In the compression stages of a turbomolecular pump, five fixed vane rows pass on the gas from the rotor row above them; each row consists of two of these parts, pushed in sideways because the rotor is already in place, so 5,000 are needed a year. The rotor turns clockwise seen from above, with a hub radius of 92 mm and blade tips at 141.5, and its blades rise at 23° at the hub and 15° at the tip, top edge leading. Measured from the part's underside, the rotor turns 2 mm below and 6 mm above, and 2 mm must stay free on both sides and at the hub. Flat ring faces clamp the part between radii of 143 and 148 mm with 3 kN, in a pocket of 148.1 mm radius; the gas holds chlorine, fluorine and hydrogen bromide.

At 5,000 a year a stamping tool pays, so each half ring is cut from 0.6 mm aluminium 5052 and its 24 vanes are bent up. This alloy takes the 1 mm bend radius without cracking. Nickel plating guards it from the gases.

The vanes lean 15°, against the slope of the rotor's blades. Each hangs on a radial spoke, and slits of 1 mm or more free its other edges. At the outer end a vane is 13 mm wide, which brings it to the 4 mm that the rotor rows leave (0.63 + 13 × sin 15°). At the inner end the next spoke limits it to 7.8 mm.

A 4 mm rib joins the spokes at a radius of 94 mm, 2 mm off the hub. The windows end at 142.8 mm, so the clamped rim outside 143 is unbroken. The rim reaches 147.75 mm and the half stops 0.25 mm short of the centre line, so that two halves fit the pocket without touching.

CAD program (build123d, mm):

```python
"""Lower stator."""

from collections import namedtuple
from math import cos, radians, sin, tan
from build123d import *

THROAT_R = 143
Stage = namedtuple("Stage", "stator row gap hub_r blades leans thicknesses vanes lean")
LOWER = Stage(4, 5, 2, 92, 48, (23, 15), (1.2, 0.7), 48, 15)
STATOR_R = 148
HUB_GAP = 2
RIB = 4
STATOR_T, STATOR_PLAY, SPOKE, SLIT, VANE_BEND = 0.6, 0.25, 3, 1, 1
Vane = namedtuple("Vane", "x0 x1 root allowance widths window")


def vane(stage):
    """One vane in the flat: it hangs on the spoke along x, in a window that reaches to the next spoke."""
    pitch, lean = radians(360 / stage.vanes), radians(stage.lean)
    x0, x1 = stage.hub_r + HUB_GAP + RIB + SLIT, THROAT_R * cos(pitch) - SLIT
    root, allowance = SPOKE / 2 + 1.25 * STATOR_T, lean * (VANE_BEND + 0.43 * STATOR_T)
    next_spoke = [x * tan(pitch) - SPOKE / 2 / cos(pitch) for x in (x0 - SLIT, x1 + SLIT)]
    widest = (stage.stator - STATOR_T - VANE_BEND * (1 - cos(lean))) / sin(lean)
    widths = [min(widest, y - SLIT - root - allowance) for y in next_spoke]
    window = [(x0 - SLIT, SPOKE / 2), (x0, SPOKE / 2), (x0, root + allowance + widths[0]), (x1, root + allowance + widths[1]),
              (x1, SPOKE / 2), (x1 + SLIT, SPOKE / 2), (x1 + SLIT, next_spoke[1]), (x0 - SLIT, next_spoke[0])]
    return Vane(x0, x1, root, allowance, widths, window)


stage = LOWER

v = vane(stage)
hinge = Axis((0, v.root, STATOR_T + VANE_BEND), (1, 0, 0))
with BuildPart() as one:
    with BuildSketch(Plane.XZ.offset(-v.root)) as root:
        with Locations((v.x0, 0)):
            Rectangle(v.x1 - v.x0, STATOR_T, align=Align.MIN)
    extrude(root.sketch, v.root - SPOKE / 2)
    revolve(root.sketch, hinge, stage.lean)
    with BuildSketch(Plane(Pos(hinge.position) * Rot(stage.lean, 0, 0) * Pos(-hinge.position))):
        Polygon((v.x0, v.root), (v.x1, v.root), (v.x1, v.root + v.widths[1]), (v.x0, v.root + v.widths[0]), align=None)
    extrude(amount=STATOR_T)
with BuildPart() as stator:
    with BuildSketch():
        Circle(STATOR_R - STATOR_PLAY)
        Circle(stage.hub_r + HUB_GAP, mode=Mode.SUBTRACT)
        with Locations((0, STATOR_PLAY)):
            Rectangle(2 * STATOR_R, STATOR_R, align=(Align.CENTER, Align.MIN), mode=Mode.INTERSECT)
        with PolarLocations(0, stage.vanes // 2, angular_range=180):
            Polygon(v.window[0], *v.window[5:], align=None, mode=Mode.SUBTRACT)
    extrude(amount=STATOR_T)
    with PolarLocations(0, stage.vanes // 2, angular_range=180):
        add(one.part)

result = stator.part
```
